A welded steel pedestal carries a SCARA arm. It has four upright legs of 40 x 40 mm square tube under a 20 mm top plate. This part ties a front leg to the rear leg behind it, close under the plate, and helps to support it. The legs' axes are 395 mm apart.

Arm and work weigh about 28 kg, and the arm's overhang tips the plate sideways. Together that puts up to 600 N on this part, at the middle of its span. The direction reverses as the arm swings, thousands of times a day. Sag here tilts the arm, so keep it below 0.1 mm. We need 80 a year.

Stiffness under the arm decides this part. I use square steel tube of the legs' own size, 40 x 40 with a 3 mm wall, so that its faces are flush with theirs and are easy to weld.

The clear span is 395 - 40 = 355 mm. With a second moment of 9.7 cm⁴, 600 N at the middle bends it by 600 x 355³ / (48 x 210,000 x 97,000) = 0.03 mm. The stress is 11 MPa, low enough for load that reverses all day; the welds at the ends will be the place to watch.

The tube is simply sawn square at both ends. It has no holes or notches, since it butts on flat leg faces. Paint comes after welding, as part of the whole pedestal.

The model, in build123d:

```python
"""Pedestal side tube."""

from build123d import *

BASE_TOP = 510
DECK_THICK = 16
DECK_TOP = BASE_TOP + DECK_THICK
PEDESTAL_X, PEDESTAL_Y, PEDESTAL_TUBE, PEDESTAL_WALL, PEDESTAL_CORNER = (-165, 145), (-25, 420), 40, 3, 4
PEDESTAL_TOP_THICK = 20
PEDESTAL_FOOT_THICK = 10
ARM_FOOT_Z = 890


def pedestal_lines():
    """Where the legs stand: two x, two y."""
    return [(low + PEDESTAL_TUBE / 2 + 5, high - PEDESTAL_TUBE / 2 - 5) for low, high in (PEDESTAL_X, PEDESTAL_Y)]


def pedestal_lengths():
    (x0, x1), (y0, y1) = pedestal_lines()
    return ARM_FOOT_Z - PEDESTAL_TOP_THICK - DECK_TOP - PEDESTAL_FOOT_THICK, x1 - x0 - PEDESTAL_TUBE, y1 - y0 - PEDESTAL_TUBE


length = pedestal_lengths()[2]

with BuildPart() as part:
    with BuildSketch():
        RectangleRounded(PEDESTAL_TUBE, PEDESTAL_TUBE, PEDESTAL_CORNER)
        RectangleRounded(PEDESTAL_TUBE - 2 * PEDESTAL_WALL, PEDESTAL_TUBE - 2 * PEDESTAL_WALL, PEDESTAL_CORNER - PEDESTAL_WALL, mode=Mode.SUBTRACT)
    extrude(amount=length)

result = part.part
```
